A switch holder outside a plastic barrel is clamped by a screw that pulls on a nut-like piece inside. Design that piece. Datum: barrel axis, x along the screw.

- It slides in an annular track between radii 4.2 and 6.9.
- It must pull against the inside of two plastic rims of radius 6.9, with a 2.3 gap between them centred on the screw.
- The track's floor is 2.75 in front of the screw's axis and its roof 3.15 behind. The thread must line up with the screw when the piece rests on the floor.
- Two keys, 3.75 apart, reach through the gap and stop it turning.
- Screw: M2, its tip at x = 4.4, tightened to 0.05 N·m from outside, partly by feel.
- Yearly need: 40,000, two per actuator.

The section is the same along the whole length, so I saw the piece from a 6063 extrusion, then tap and anodise it.

It is 5.5 long, twice the height of the screw above the track's floor. Standing on the floor, its thread is level with the screw, and it fits either end up. That length also laps each rim by 1.6 mm.

The screw pulls with about 0.05 / (0.2 × 0.002) = 125 N. On 2 × 1.6 × 3.6 = 11.5 mm² of plastic, that is 11 MPa, which the rims can bear. The outer face is curved to radius 6.9, so it lies flat against them and does not dig in at its corners.

A width of 3.6 leaves 0.15 between the keys. The inner face at x = 4.5 clears the track by 0.3 and leaves 2.4 of metal for the thread. A countersink at its mouth helps the screw find a hole that nobody can see.

The model, in OpenSCAD:

```openscad
// Inner block.

$fn = 192;

LEAD_IN = 0.3;
M2 = 2;
FLANGE_T = 3.8;
BARREL_END = 14.7;
BARREL_FLOOR = 11.7;
BARREL_WALL = 1.4;
TRACK_R = 6.9;
TRACK_INNER_R = 4.2;
TRACK_FLOOR = BARREL_FLOOR + BARREL_WALL;
TRACK_GAP = 2.3;
HOLDER_SCREW_Z = BARREL_END + TRACK_GAP / 2 - FLANGE_T;
INNER_BLOCK_IN = TRACK_INNER_R + 0.3;
INNER_BLOCK_W = 3.6;
INNER_BLOCK_L = 2 * (FLANGE_T + HOLDER_SCREW_Z - TRACK_FLOOR);  // on the track's floor its thread is level with the screw
eps = 0.01;

module inner_block_outline() {
    intersection() {
        translate([INNER_BLOCK_IN, -INNER_BLOCK_W / 2])
            square([TRACK_R, INNER_BLOCK_W]);
        circle(TRACK_R);
    }
}

difference() {
    linear_extrude(INNER_BLOCK_L, center = true)
        inner_block_outline();
    rotate([0, 90, 0]) {
        cylinder(r = M2 / 2, h = TRACK_R);
        translate([0, 0, TRACK_R - LEAD_IN - eps])
            cylinder(r1 = M2 / 2 - eps, r2 = M2 / 2 + LEAD_IN + eps, h = LEAD_IN + 2 * eps);
    }
}
```
